Filler wire reaches a TIG arc through a slim steel nozzle. This part clamps the nozzle to an adjusting lever, and lets the welder change the wire's angle.

Positions are from the lever's clamp thread, X toward the electrode, Y away from the pipe, height above the lever's face.

- The lever has an M3 thread. Its face is 5.9 mm wide in Y, centred on the thread.
- The nozzle is 4 mm thick and 35 mm long, and is replaced when worn.
- The electrode's axis is at X 22, with its tip at Y −17.5. The wire's line is 4 mm high, slopes 25 to 30° toward the pipe, and crosses that axis 2 to 3 mm past the tip.
- The angle is set 8° either way.
- The lever can be moved 2 mm either way in Y, to set the wire's height.
- The hot gas cup's side is at X 11.9.
- The wire pushes with up to 55 N if it jams.
- 150 are made a year.

The wire's line sets the geometry. A slope of 27° that passes 7.7 mm from the clamp axis crosses the electrode's axis 2.4 mm past its tip. The holder turns about its M3 clamp screw, so loosening one screw changes the angle.

Turning it also moves the crossing, by 0.5 to 0.6 mm per degree. At 8° shallower the wire would run into the tungsten 1.8 mm above its tip, so the lever's height must be reset after each change. Its 2 mm of travel keeps the crossing 2 to 3 mm past the tip for 4° either way. Further out it can't: at 8° shallower, with the lever fully lowered, the wire's line passes only 0.2 mm beyond the tip and the wire still touches it. With the electrode at this length, keep within 4°.

That misses the 8° asked for. To reach it, the electrode's length must change too. At 8° shallower, fit an electrode 2.5 mm shorter, and draw the nozzle back 4 mm in its hole so that it clears the pipe. With the lever fully lowered, the wire then crosses 0.2 + 2.5 = 2.7 mm past the tip. At 8° steeper, the crossing is 7.3 mm past the tip. Raise the lever fully and set the electrode 2.5 mm further out, which leaves 7.3 − 2 − 2.5 = 2.8 mm.

Wire pushing with 55 N turns the holder with 55 × 7.7 = 424 N mm. The screw at 1 kN, with 0.15 friction at a mean radius of 3 mm, holds about 450 N mm.

The nozzle sits in a reamed 4 mm hole, gripped over 7 mm, and an M2.5 set screw from above lets it be changed. Its boss is 9 mm high, while the clamp end is 13 mm with a sunk screw head. The body ends at X 4.5, 7.4 mm from the hot cup.

It is milled from 303 stainless, which stands heat and spatter. The rear is undercut to a height of 7 mm, because the nozzle's tail runs beneath it, with 1 mm to spare. The holder therefore bears only near the screw. The rear also has a spare M2.5 clearance hole.

CAD program (OpenSCAD, mm):

```openscad
// Nozzle holder.

$fn = 96;
eps = 0.01;

CLEARANCE_2_5 = 2.9;  // ISO 273
CLEARANCE_3 = 3.4;
COUNTERBORE_2_5 = 4.5 + 0.5;  // ISO 4762 head; the head has no less room than the shank
COUNTERBORE_3 = 5.5 + 0.5;
LEAD_IN = 0.3;
JOINT_Z = 60;
LEVER_FACE = 56;
NOZZLE_ANGLE = 27;
NOZZLE_DROP = 7.7;
NOZZLE_D = 4;
HOLDER_H = 13;
HOLDER_BOSS_H = 9;
NOZZLE_SCREW_X = 3.5;
NOZZLE_Z = JOINT_Z - LEVER_FACE;

low = -3.6;
left = -10;
right = 4.5;
back = 4.5;
corner_r = 0.5;
bend_r = 2.1;

// The point at that angle, clockwise from +Y.
function polar(radius, angle, about = [0, 0]) =
    about + radius * [sin(angle), cos(angle)];

// A point of the holder, x toward the tip and y above the nozzle's axis.
function along_nozzle(x, y = 0) =
    polar(x, 90 + NOZZLE_ANGLE, polar(y - NOZZLE_DROP, NOZZLE_ANGLE));

module block(xs, ys, zs) {
    translate([xs[0], ys[0], zs[0]])
        cube([xs[1] - xs[0], ys[1] - ys[0], zs[1] - zs[0]]);
}

// The holes have their mouth at the origin and go down along -Z.
module drilled(d, depth) {
    translate([0, 0, -depth])
        cylinder(h = depth + eps, d = d);
}

module reamed(d, depth) {
    drilled(d, depth);
    translate([0, 0, -LEAD_IN])
        cylinder(h = LEAD_IN + eps, d1 = d, d2 = d + 2 * (LEAD_IN + eps));
}

module cleared(d, depth, head, counterbore) {
    drilled(d, depth + eps);
    drilled(head, counterbore);
}

module plate_outline() {
    hull() {
        for (p = [[right - corner_r, back - corner_r],
                  [left + corner_r, back - corner_r],
                  [left + corner_r, low + corner_r]])
            translate(p) circle(r = corner_r);
        translate([right - corner_r, low]) square(corner_r);
    }
}

// The nozzle's boss, with the bend that joins it to the plate.
module boss_outline() {
    bend = [low * tan(NOZZLE_ANGLE) - bend_r / tan((90 - NOZZLE_ANGLE) / 2),
            low - bend_r];
    steps = 36;
    polygon(concat(
        [along_nozzle(0, -3), along_nozzle(7, -3), along_nozzle(7, 3),
         [right, low], [0, 0]],
        [for (i = [0 : steps])
            polar(bend_r, i * (90 + NOZZLE_ANGLE) / steps, bend)]
    ));
}

difference() {
    union() {
        linear_extrude(HOLDER_H) plate_outline();
        linear_extrude(HOLDER_BOSS_H) boss_outline();
    }
    block([-12, -4.5], [low - 2, 6], [-eps, HOLDER_BOSS_H - 2]);

    translate([0, 0, HOLDER_H])
        cleared(CLEARANCE_3, HOLDER_H, COUNTERBORE_3, 3);
    translate([-6.5, 0.4, HOLDER_H])
        cleared(CLEARANCE_2_5, 6, COUNTERBORE_2_5, 3);

    translate([0, 0, NOZZLE_Z])
        translate(along_nozzle(7))
            rotate([0, 0, -NOZZLE_ANGLE])
                rotate([0, 90, 0])
                    reamed(NOZZLE_D, 9);
    translate([0, 0, HOLDER_BOSS_H])
        translate(along_nozzle(NOZZLE_SCREW_X))
            drilled(2.5, HOLDER_BOSS_H - NOZZLE_Z - 1);
}
```
